An electric actuator raises the mower's deck, and its rear eye needs an anchor on top of the frame rail. Design that anchor.

The rail is a tube 30 wide; its corners have a radius of 5, so the flat on top is 20 wide. The pin is 10 in diameter and lies across the machine, 32 above the rail. The eye is 19.5 wide, with its middle 22 inboard of the rail's centreline. It takes a 2 mm thrust washer beside it. The pin is held on one side of the eye only.

The actuator pushes the pin backward, nearly level, with up to 1,500 N, and swings a few degrees. Its gear case begins 20 ahead of the pin and reaches out over the rail. Behind the pin, a body panel's foot begins at 17.

The machine works outdoors. Each has two of these, so 600 a year.

The pin sticks out of one side, so what matters is how firmly the lug grips it. I make the lug from 12 mm S235, laser-cut and welded upright on the rail.

The eye's middle is 19 from the lug's middle. The pin's tilting moment, 28.5 N m, puts 6 × 28,500 / (10 × 12²) = 119 MPa on the edge of the hole. The direct push adds 12.5, so the total is about 131 MPa. An 8 mm lug with the same gap would see about 258 MPa, above yield.

The hole is reamed to 10 after welding, so heat can't spoil the fit or its line.

The lug is 30 wide with a round top of radius 15. That leaves 5 to the gear case and 2 to the panel's foot. A weld bead across the rear end wouldn't fit into those 2, so the lug is welded along its two long sides only, with a throat of 3.

At its foot the push bends the lug with 1,500 × 32 = 48 N m, which gives 27 MPa on 12 × 30. The welds carry more, for the push also twists the lug with the 28.5 N m. If 24 of each weld's 30 are sound, the bending puts 83 MPa on them, the twist 32 and the direct push 10. Simply added, that is 125 MPa, still well under the steel's yield of 235.

CAD program (FreeCAD, mm):

```python
"""Actuator lug. The origin lies on the pin's axis, 32 above the rail, in one face of the lug; x points backward, y up and z across the machine."""

import FreeCAD as App
import Part
from FreeCAD import Vector

FRAME_TOP = 354
ACTUATOR_PIN = (495, 386)
ACTUATOR_LUG_W = 30
ACTUATOR_LUG_T = 12
ACTUATOR_PIN_D = 10

half = ACTUATOR_LUG_W / 2
bottom = FRAME_TOP - ACTUATOR_PIN[1]
outline = Part.Wire([
    Part.makePolygon([Vector(-half, 0, 0), Vector(-half, bottom, 0), Vector(half, bottom, 0), Vector(half, 0, 0)]).Edges[i]
    for i in range(3)
] + [Part.Arc(Vector(half, 0, 0), Vector(0, half, 0), Vector(-half, 0, 0)).toShape()])
lug = Part.Face(outline).extrude(Vector(0, 0, ACTUATOR_LUG_T))
lug = lug.cut(Part.makeCylinder(ACTUATOR_PIN_D / 2, 3 * ACTUATOR_LUG_T, Vector(0, 0, -ACTUATOR_LUG_T)))  # reamed

result = lug
Part.show(result)
```
